- Houses a survey boat's electronics, to IP66, in sun and rain. 10 a year; little money for tools.
- Datum: middle of the floor's underside; x to starboard, y forward.
- Stands on two rails, with M5 fixings at x ±115, y -140 and 195.
- Holds a 270 x 390 mm plate centred at y 15. Its equipment reaches 70 mm above the floor, with wiring above that.
- Rear wall: a switch needing a 51 mm opening and four M4 screws at 64 x 48 mm, and two M20 sockets.
- Starboard wall: a pump needing a 29 mm opening and two M4 screws 64 mm apart; one M32, one M16 and three M12 fittings.
- A removable lid closes the top. Its seal needs a flat seat all round, with screws outside the sealing line.
- Clear width between the deck hatches: 415 mm. Contents about 2 kg.

ASA stands sun, and vacuum forming over one raised tool is affordable at ten a year. One sheet forms floor, walls and flange in one piece, so there are no seams to seal. They are drawn 3 mm thick, but forming stretches 348 x 494 mm of sheet, 0.17 m², to about 0.35 m²: 3 mm sheet would end at about 1.5 mm on average, and thinner in the corners. Start with 6 mm sheet, and blow it up before the tool rises, to even out the walls. The floor stays thickest, so the M5 fixings need up to 3 mm more length.

The mouth is 312 x 458 mm outside and the box 129 mm high, which leaves over 50 mm above the equipment for wiring. Walls lean 3° to release from the tool. The floor still measures about 293 x 439 mm inside, enough for the plate. Rounded edges limit thinning of the sheet.

An 18 mm flange gives the lid's seal its seat and stiffens the mouth. Overall width is 348 mm, inside the 415 mm available. Ten 6 mm holes near the flange's outer edge take M4 rivet nuts, leaving the sealing line inboard of them. Wall openings and the four M5 floor holes are drilled in a jig after forming.

CAD program (CadQuery, mm):

```python
"""Box."""

import math
import cadquery as cq

BEARER_X = 115
BOX_HALF, BOX_H, BOX_R, BOX_DRAFT = (156, 229), 129, 14, 3
BOX_WALL, FLANGE = 3, 18
RIM_HOLE = 6
RIM_SCREWS = [(s * (BOX_HALF[0] + 12), y) for s in (-1, 1) for y in (-170, 0, 170)] + [(x, s * (BOX_HALF[1] + 12)) for s in (-1, 1) for x in (-75, 75)]
BOX_FEET = [(s * BEARER_X, y) for s in (-1, 1) for y in (-140, 195)]
SWITCH_AT, SWITCH_HOLES, SWITCH_CUT = (-100, 46), (64, 48), 51
PUMP_AT, PUMP_HOLES, PUMP_CUT = (-72, 42), 64, 29
HULL_SOCKETS = [(53, 58), (113, 58)]
TURBIDITY_GLAND_AT = (45, 45)
LOOM_AT, SOUNDER_GLAND_AT, VENT_AT, SERVICE_AT = (-137, 78), (-42, 92), (10, 34), (105, 32)
FORE = (0, 1, 0)
RIGHT = (1, 0, 0)
SIDES = (-1, 1)


def sin(a):
    return math.sin(math.radians(a))


def cos(a):
    return math.cos(math.radians(a))


def tan(a):
    return math.tan(math.radians(a))


def seat(at, out, along):
    """A place with its z along out and its x along along."""
    return cq.Location(cq.Plane(origin=at, xDir=along, normal=out))


def corners(size, at=(0, 0)):
    return [(at[0] + i * size[0] / 2, at[1] + j * size[1] / 2) for i in SIDES for j in SIDES]


def pair(pitch, at=(0, 0)):
    return [(at[0] + i * pitch / 2, at[1]) for i in SIDES]


def rear_wall(x, z):
    return seat((x, (BOX_H - BOX_WALL - z) * tan(BOX_DRAFT) - BOX_HALF[1], z), (0, -cos(BOX_DRAFT), -sin(BOX_DRAFT)), RIGHT)


def side_wall(y, z):
    return seat((BOX_HALF[0] - (BOX_H - BOX_WALL - z) * tan(BOX_DRAFT), y, z), (cos(BOX_DRAFT), 0, -sin(BOX_DRAFT)), FORE)


SWITCH_SCREWS = [rear_wall(*SWITCH_AT) * cq.Location((x, y, 0)) for x, y in corners(SWITCH_HOLES)]
PUMP_SCREWS = [side_wall(*PUMP_AT) * cq.Location((x, y, 0)) for x, y in pair(PUMP_HOLES)]
WALL_HOLES = ([(rear_wall(*SWITCH_AT), SWITCH_CUT), (side_wall(*PUMP_AT), PUMP_CUT), (side_wall(*LOOM_AT), 32.5), (side_wall(*SERVICE_AT), 16.2)]
              + [(side_wall(*at), 12.2) for at in (SOUNDER_GLAND_AT, TURBIDITY_GLAND_AT, VENT_AT)] + [(rear_wall(*at), 20.2) for at in HULL_SOCKETS] + [(p, 4.5) for p in SWITCH_SCREWS + PUMP_SCREWS])


def rim(grow):
    """The outline of the box at its mouth, grown all round."""
    return cq.Sketch().rect(2 * (BOX_HALF[0] + grow), 2 * (BOX_HALF[1] + grow)).vertices().fillet(BOX_R + grow).reset()


def box_body(wall, flange):
    """All that lies within the outer face (wall = 0) or the inner face of the box, with a slab over its mouth."""
    top = BOX_H - BOX_WALL + wall
    mouth = cq.Workplane("XY", origin=(0, 0, top))
    slab = mouth.placeSketch(rim(flange)).extrude(BOX_WALL)
    neck = cq.selectors.BoxSelector(
        (-BOX_HALF[0] - 1, -BOX_HALF[1] - 1, top - 1),
        (BOX_HALF[0] + 1, BOX_HALF[1] + 1, top + 1),
        boundingbox=True,
    )
    return (
        mouth.placeSketch(rim(wall * (tan(BOX_DRAFT) - 1)))
        .extrude(wall - top, taper=BOX_DRAFT)
        .faces("<Z").edges().fillet(9 - wall)
        .union(slab)
        .edges(neck).fillet(4 + wall)
    )


box = box_body(0, FLANGE).cut(box_body(BOX_WALL, FLANGE + 5))
for place, d in (WALL_HOLES + [(cq.Location((x, y, 0)), 5.5) for x, y in BOX_FEET]
                 + [(cq.Location((x, y, BOX_H)), RIM_HOLE) for x, y in RIM_SCREWS]):
    box = box.cut(cq.Workplane(cq.Plane(place)).cylinder(2 * BOX_WALL + 2, d / 2))

result = box
```
